Two lock rods hold a cabinet door shut, one at the top and one at the bottom, and each needs a catch on the frame that can be the same piece turned over. Rods are 10 mm wide, with their front faces 32 mm behind the frame's front and their centres 14 mm (top) and 34 mm (bottom) from the corner post; a locked rod ends 7 mm short of the mounting face, its last 7.8 mm are ramped, and it withdraws by 20 mm. Holes for 5.5 mm tapping screws lie 17.5 mm behind the frame's front at 25 mm pitch, the first 32.5 mm from the post; the door's foam pushes a rod forward with an estimated 200 N, and 600 catches are needed a year.

The rod has to pull against something in front of it, so the catch is an angle with its leg standing before the rod. The leg's back lies 32 mm behind the frame's front, where the rod's face runs.

The leg is 19 mm high. A locked rod has its full thickness from 7 + 7.8 = 14.8 mm on, so 4.2 mm of flat face bear on the leg. Withdrawn, the rod ends at 27 mm and clears it by 8 mm.

The top rod pulls 18.5 mm outside the first usable screw hole and tries to swivel the catch. I therefore set the two screws 75 mm apart, in close holes of 5.7 mm. The length of 136 mm is symmetrical about them, so one piece fits top and bottom, and it ends 2 mm from the post.

It is 3 mm galvanised DX51D, laser cut and folded. With 30 mm of leg sharing the load, the bend sees at most 200 × 17.5 / (30 × 3² / 6) = 78 MPa.

CAD program (build123d, mm):

```python
"""Lock keeper. An angle on the lip of the frame, with y = 0 at its screws, which stand far apart in close holes so that it can't swivel."""

from build123d import *

CUT = Mode.SUBTRACT
FRAME_FRONT = -375
LIP_ROW = 17.5
GRID = 25
KEEPER = (136, 19)
KEEPER_SHEET = 3
KEEPER_SCREWS = 3 * GRID
LOCK_Y = FRAME_FRONT + 32  # the rods bear on the backs of their keepers


def span(size, middle=0):
    return middle - size / 2, middle + size / 2


def rounds(diameter, z, places=((0, 0),), mode=Mode.ADD, plane=Plane.XY):
    """Cylinders square to a plane, between two heights."""
    with Locations(*[plane.location * Pos(x, y, sum(z) / 2) for x, y in places]):
        Cylinder(diameter / 2, abs(z[1] - z[0]), mode=mode)


def holes(diameter, z, places=((0, 0),), plane=Plane.XY):
    rounds(diameter, z, places, CUT, plane)


def folded(line, thickness, z, radius=None, plane=Plane.XY):
    """Sheet folded along a middle line, with bends of that inside radius, between two heights."""
    radius = radius or thickness
    points = [Vector(*p) for p in line]
    ways = [(b - a).normalized() for a, b in zip(points, points[1:])]
    normals = [Vector(-w.Y, w.X) for w in ways]
    mitres = [normals[0], *[(a + b) / (1 + a.dot(b)) for a, b in zip(normals, normals[1:])], normals[-1]]
    left, right = ([p + m * (side * thickness / 2) for p, m in zip(points, mitres)] for side in (1, -1))
    with BuildSketch(plane.offset(z[0])) as section:
        Polygon(*right, *left[::-1], align=None)
        for k in range(1, len(points) - 1):
            inner, outer = (left[k], right[k]) if ways[k - 1].cross(ways[k]).Z > 0 else (right[k], left[k])
            fillet(section.vertices().sort_by_distance(inner)[0], radius)
            fillet(section.vertices().sort_by_distance(outer)[0], radius + thickness)
    extrude(section.sketch, z[1] - z[0], dir=plane.z_dir)


(length, height), middle = KEEPER, KEEPER_SHEET / 2
leg = LOCK_Y - FRAME_FRONT - LIP_ROW - middle
with BuildPart() as keeper:
    folded([(-9, middle), (leg, middle), (leg, height)], KEEPER_SHEET, span(length), plane=Plane.YZ)
    holes(5.7, (0, KEEPER_SHEET), [(x, 0) for x in span(KEEPER_SCREWS)])

result = keeper.part
```
